In a portable power station a hydrogen cylinder lies on its side. A metal yoke catches its shoulder if the case is dropped on that end. This pad goes between the two.

All sizes are from the cylinder's axis:
- The cylinder's neck is 32 mm across. Its shoulder is flat out to a radius of 18 mm, then curves away with a radius of 73 mm.
- The yoke's face is flat over 76 mm of width, and its top edge is 20 mm above the axis. A 35 mm slot, open at the top, lets the neck in. The corners of its mouth are rounded by 5 mm.
- Shoulder and yoke are 3 mm apart. The pad is glued to the yoke.
- A knock presses the cylinder on the yoke with 1.2 kN.
- Users lift the cylinder out and lower a new one in from above, so the way in must stay open.
- The neck shouldn't touch the yoke's metal edge.
- −10 to 40 °C, damp air. 1,200 a year.

EPDM sheet 3 mm thick fills the gap, stays soft at −10 °C and doesn't mind damp. Since the pad is flat, a steel-rule die cuts the whole outline in one stroke, and the tool costs little at 1,200 a year.

The pad is 70 × 62 mm, with 3 mm corners, and lies within the width of the yoke's flat face. It reaches from 41 mm below the axis to 21 mm above it. That covers the sides and underside of the neck, where the shoulder starts flat and then curves away. As the rubber gives, more of the dome comes to bear.

The slot follows the yoke's: open at the top, with a round end about the axis. At 33 mm it is 2 mm narrower than the metal one, so rubber stands 1 mm proud of the edge at the sides and below. The neck has 0.5 mm of room in it, and once it is down in the slot it meets rubber before metal.

On the way in it must do so too. A pad that ended 5 mm below the yoke's top would leave the metal edge bare there, and a neck lowered off centre could land on it. So the pad runs 1 mm past the yoke's top, and the corners of its slot's mouth are rounded by 6 mm, about the same centres as the yoke's 5 mm. Rubber then stands 1 mm proud of the metal round the mouth and above the yoke's top too, and the mouth still leads the neck in.

CAD program (OpenSCAD, mm):

```openscad
// Yoke pad.

$fn = 96;

NECK_D = 32;
PAD_T = 3;
YOKE_OVER = 20;
YOKE_MOUTH_R = 5;
PROUD = 1;  // how far the rubber stands out past the yoke's edge
YOKE_PAD = [70, 62];
PAD_R = 3;
eps = 0.01;

// A round-cornered block from z = 0 up, centred about the point at.
module slab(size, radius, t, at = [0, 0])
    translate(at)
        linear_extrude(t)
            offset(r = radius)
                square([size[0] - 2 * radius, size[1] - 2 * radius], center = true);

// A notch with its round end about the origin, open toward +Y.
// The corners of its mouth, in an edge at y = top, are rounded.
module open_slot(width, t, top, radius)
    linear_extrude(t) {
        hull() {
            circle(d = width);
            translate([0, 2 * width]) circle(d = width);
        }
        difference() {
            translate([-width / 2 - radius, top - radius])
                square([width + 2 * radius, radius + eps]);
            for (s = [-1, 1])
                translate([s * (width / 2 + radius), top - radius]) circle(r = radius);
        }
    }

difference() {
    slab(YOKE_PAD, PAD_R, PAD_T, [0, YOKE_OVER + PROUD - YOKE_PAD[1] / 2]);
    translate([0, 0, -eps])
        open_slot(NECK_D + 1, PAD_T + 2 * eps, YOKE_OVER + PROUD, YOKE_MOUTH_R + PROUD);
}
```
